Please design the piece that holds a spray gun on a painting robot's tool flange.

The flange is ISO 9409-1-50-4-M6: 63 mm across, four M6 threads on a 50 mm circle, and a 6 mm dowel on the same circle, midway between two of them. The gun's mounting face is parallel to the flange's axis and 30 mm from it; its M6 thread stands 128 mm ahead of the flange. Gun and fittings weigh 0.6 kg. With hose pull and quick turns, reckon with 50 N in any direction at that thread.

The wrist tilts ±135° about an axis 105 mm behind the flange's face. At both ends everything must clear the forearm, which reaches 47 mm to each side of its centreline, whatever the flange's own angle. The gun has to be earthed through this piece, by a lead with an M5 ring terminal. Solvent and paint all day; 300 a year.

One right-angle bend joins the two faces, so the bracket is laser cut from 5 mm S355MC, a cold-forming grade, and folded, with a 4 mm inner radius. Zinc plating keeps it conductive and resists rust.

The forearm decides the width at the bend. At 135° a bend 42 mm wide passes it by nearly 2 mm; at 56 mm its corner would touch. Past the bend the blade widens to 56 mm, then tapers to a 9 mm radius round the gun's screw.

Five holes, from 26 down to 9 mm, lighten the blade. The weakest section is at the first: about 26 × 5 mm is left, and 50 N × 101 mm / 107 mm³ = 47 N/mm², far below yield.

The foot is a disc of 33 mm radius, cut off at the bend. It has four 6.6 mm holes, one of 6.2 mm for the dowel, and an M5 thread in the middle for the earth lead.

CAD program (CadQuery, mm):

```python
"""Gun bracket. The origin is where the flange's axis crosses the wrist's tilt axis: x runs along the flange's axis, and the flange's face is at x = 105."""

import math
import cadquery as cq

CLEARANCE = {3: 3.4, 4: 4.5, 5: 5.5, 6: 6.6, 8: 9, 10: 11, 12: 13.5}


def polar(r, angle):
    return r * math.cos(math.radians(angle)), r * math.sin(math.radians(angle))


TOOL_FACE = 105
BRACKET_T, BRACKET_BEND, BRACKET_HALF, BRACKET_FOOT, BLADE_Z, BLADE_TIP = 5, 4, 28, 33, -35, (233, 9)
BRACKET_NECK = 21  # half the bend's width: it passes the forearm at both ends of the wrist's tilt
BLADE_HOLES = [(132, 26), (159, 22), (183, 18), (203, 13), (219, 9)]
BRACKET_EARTH_SCREW = 5
TOOL_DOWEL = 6


def angle_section(thickness, bend, u, v):
    """A right-angle bend with its outer corner at the origin and legs to u and v."""
    return (
        cq.Workplane("XZ")
        .polyline([(0, 0), (u, 0), (u, thickness), (thickness, thickness), (thickness, v), (0, v)])
        .close()
        .extrude(BRACKET_NECK, both=True)
        .edges(cq.selectors.NearestToPointSelector((thickness, 0, thickness)))
        .fillet(bend)
        .edges("<X and <Z")
        .fillet(bend + thickness)
    )


BLADE_ROOT = TOOL_FACE + BRACKET_T + BRACKET_BEND


def blade_outline():
    (tip, r), widest = BLADE_TIP, BLADE_ROOT + 5
    lean = math.degrees(math.atan2(BRACKET_HALF, tip - widest) - math.asin(r / math.hypot(BRACKET_HALF, tip - widest)))
    u, v = polar(r, 90 - lean)
    side = [(tip + u, v), (widest, BRACKET_HALF), (BLADE_ROOT + 1, BRACKET_NECK)]
    return (
        cq.Workplane("XY", origin=(0, 0, BLADE_Z))
        .polyline(side + [(x, -y) for x, y in side[::-1]])
        .threePointArc((tip + r, 0), (tip + u, v))
        .close()
    )


bend_top = BLADE_Z + BRACKET_T + BRACKET_BEND
foot_half = math.sqrt(BRACKET_FOOT**2 - bend_top**2)

bend = angle_section(BRACKET_T, BRACKET_BEND, BLADE_ROOT + 1 - TOOL_FACE, -BLADE_Z).translate((TOOL_FACE, 0, BLADE_Z))
foot = (
    cq.Workplane("YZ", origin=(TOOL_FACE, 0, 0))
    .moveTo(-foot_half, bend_top)
    .lineTo(foot_half, bend_top)
    .threePointArc((0, BRACKET_FOOT), (-foot_half, bend_top))
    .close()
    .extrude(BRACKET_T)
)
blade = blade_outline().extrude(BRACKET_T)
bracket = bend.union(foot).union(blade)

for x, d in BLADE_HOLES + [(BLADE_TIP[0], CLEARANCE[6])]:
    bracket = bracket.cut(cq.Workplane("XY", origin=(x, 0, BLADE_Z)).circle(d / 2).extrude(BRACKET_T))

foot_plane = cq.Workplane("YZ", origin=(TOOL_FACE, 0, 0))
screw_holes = foot_plane.polarArray(25, 45, 360, 4).circle(CLEARANCE[6] / 2).extrude(BRACKET_T)
dowel_hole = foot_plane.center(0, 25).circle(TOOL_DOWEL / 2 + 0.1).extrude(BRACKET_T)
earth_hole = cq.Workplane("YZ", origin=(TOOL_FACE, 0, 0)).circle(BRACKET_EARTH_SCREW / 2).extrude(BRACKET_T)
bracket = bracket.cut(screw_holes).cut(dowel_hole).cut(earth_hole)

result = bracket
```
